- One of two like side walls of an arm segment, the third of four that fold into each other.
- Datum: the segment's rear hinge, x along the arm, z up. The front hinge is at x 660.
- Between the second segment's walls (inner faces 64 mm from the middle) and the fourth segment (55 mm), room is needed for this wall and a 1.5 mm bush flange on each face.
- It swings from straight to 90° down. The second segment's top plate ends 36 mm behind the hinge, its underside 26 mm above.
- Welded on: top plate, z 26 to 30; bosses, 38 mm spigot at the rear hinge; 30 mm at (62, −62) and (265, −40), for cylinders pushing 23 and 14.5 kN, shared by both walls.
- Front hinge: 25 mm pin, three M5 on a 38 mm circle.
- Belly cover: M5 at x 165, 290, 415, z −95. Tool carrier, either side: M5 at x 180, 380, z 2, −80.
- Outdoors. 20 a year.

There are 9 mm between the neighbouring segments. A 5 mm wall in the middle leaves 2 mm on each face, enough for the 1.5 mm flanges. Five millimetres also gives six turns of M5, so the tools need no nuts. The plate is S355, laser-cut and welded to its bosses.

The wall is 143 mm deep over most of its length, from z 33 to −110. That takes in both cylinder pins and the cover's screws.

The rear lower corner is cut away, from near the hinge to x 22 at the bottom edge. Left square, that corner would rise to 33 mm above the hinge when the segment hangs straight down, and strike the top plate at 26 mm. The sloping edge that remains clears the plate's end by about 6 mm when fully folded.

Holes for the welded spigots are 0.3 mm larger than they are. The front hinge's hole is reamed in line after welding.

CAD program (OpenSCAD, mm):

```openscad
// Third side.

$fn = 96;

CLEAR_5 = 5.5;  // ISO 273
LONG = 660;
DEEP = 110;
WALL = 5;
EYE_R = 33;
HINGE_PIN = 25;
HINGE_PCD = 38;
HINGE_SPIGOT = 38;
PIN_SPIGOT = 30;
BASE_PIN = [265, -40];
ROD_PIN = [62, -62];
BELLY_SCREW = 15;
BELLY_SCREWS_X = [165, 290, 415];
TOOL_RAIL_SCREWS = [for (x = [180, 380], z = [2, -80]) [x, z]];

O = [[0, 0]];
cylinder_pins = [ROD_PIN, BASE_PIN];
nose = EYE_R - 1;
heel = [[-EYE_R, -10, nose], [22, -DEEP, 6]];
toe = [
    [LONG - 50, -DEEP, 20],
    [LONG + EYE_R, 22 - DEEP, 10],
    [LONG + EYE_R, EYE_R, nose]
];

function circle_of(pcd, count, start = 0, centre = [0, 0]) =
    [for (k = [0 : count - 1])
        let (a = start + 360 * k / count)
        centre + pcd / 2 * [cos(a), sin(a)]];

function xy(p) = [p[0], p[1]];
function unit(v) = v / norm(v);

// The arc that rounds corner p, on the way from a to b, counterclockwise.
function corner(a, p, b, r) =
    let (
        u = unit(p - a),
        v = unit(b - p),
        turn = acos(u * v),
        centre = p - u * r * tan(turn / 2) + r * [-u[1], u[0]],
        start = atan2(u[1], u[0]) - 90,
        steps = ceil($fn * turn / 360)
    )
    [for (k = [0 : steps])
        let (t = start + turn * k / steps)
        centre + r * [cos(t), sin(t)]];

// A convex profile through corners [x, z, radius], counterclockwise.
module outline(points) {
    count = len(points);
    polygon([
        for (i = [0 : count - 1])
            each corner(
                xy(points[(i + count - 1) % count]),
                xy(points[i]),
                xy(points[(i + 1) % count]),
                points[i][2]
            )
    ]);
}

module holes(points, d) {
    for (p = points)
        translate(p)
            circle(d = d);
}

rotate([90, 0, 0])
    linear_extrude(height = WALL, center = true)
        difference() {
            outline(concat([[-EYE_R, EYE_R, nose]], heel, toe));
            holes(O, HINGE_SPIGOT + 0.3);
            holes(cylinder_pins, PIN_SPIGOT + 0.3);
            holes([[LONG, 0]], HINGE_PIN);
            holes(circle_of(HINGE_PCD, 3, 30, [LONG, 0]), 5);
            holes([for (x = BELLY_SCREWS_X) [x, BELLY_SCREW - DEEP]], CLEAR_5);
            holes(TOOL_RAIL_SCREWS, 5);  // the tools go on either side
        }
```
